A two-piston pump hangs in the front of a chromatography cabinet by this faceplate, and a technician draws both out together. Datum: the plate's centre, seen from the front, in mm.
- The cabinet's panel has an opening 138 wide and 121 high. M4 studs stand out of it at x ±60, y 68; M4 threads are at x 0, y ±68.
- The pump weighs up to 4 kg. A runner carries its tail.
- Its aluminium block lies against the plate's back. Four M5 screws go through both at x ±42, y ±27.
- Two round housings, 48 across, stand on the block and come forward at x ±30, y 0. The block holds them, and they need no support here.
- A pillar, 7.1 across, is pressed in at x 0, y -36.
- Room: 79 above the centre, 90 to either side.
- Salty drips; the plate must be earthed.
- 1,200 a year.

This plate hangs the pump, closes the opening and holds the pillar. Pressure in the heads doesn't load it, because the housings pass through 48.8 mm holes and don't touch the plate. The pull of the drive only squeezes it between the M5 screws' heads and the block.

At 156 × 148 mm it overlaps the opening by 9 mm at the sides and 13.5 mm above and below, where the studs and screws are. The studs take the weight first, so both hands are free for the screws. Even with the whole 40 N on them, each 4 mm stud bears with 20 / (4 × 3) = 1.7 MPa on a 3 mm plate. Their holes are 4.5 mm, so the plate slips on easily.

I laser-cut it from aluminium 5052, which doesn't rust below fittings that may drip salt. It is flat, so there is nothing to fold. Tumbling takes off the sharp edges before powder coating. Toothed washers under the two M4 screws cut through the coat and earth the plate.

The model, in CadQuery:

```python
"""Pump plate."""

import cadquery as cq

PUMP_PLATE = (156, 148, 3)
PUMP_SCREWS = [(0, 68), (0, -68)]
PUMP_STUDS = [(-60, 68), (60, 68)]
HEAD_X = 30
CAGE_SCREWS = [(x, y) for x in (-42, 42) for y in (-27, 27)]
RINSE = (48, 19)
DISTRIBUTOR_Y = -30
DISTRIBUTOR_SCREW = -6
PILLAR = 7.1
HEAD_AXES = [(HEAD_X, 0), (-HEAD_X, 0)]
PILLAR_AT = (0, DISTRIBUTOR_Y + DISTRIBUTOR_SCREW)

plate = (
    cq.Workplane("XY")
    .rect(*PUMP_PLATE[:2])
    .extrude(PUMP_PLATE[2])
    .edges("|Z")
    .fillet(10)
)
for places, d in (
    (HEAD_AXES, RINSE[0] + 0.8),
    (PUMP_SCREWS + PUMP_STUDS, 4.5),
    (CAGE_SCREWS, 5.5),
    ([PILLAR_AT], PILLAR),
):
    holes = cq.Workplane("XY").pushPoints(places).circle(d / 2).extrude(PUMP_PLATE[2])
    plate = plate.cut(holes)

result = plate
```
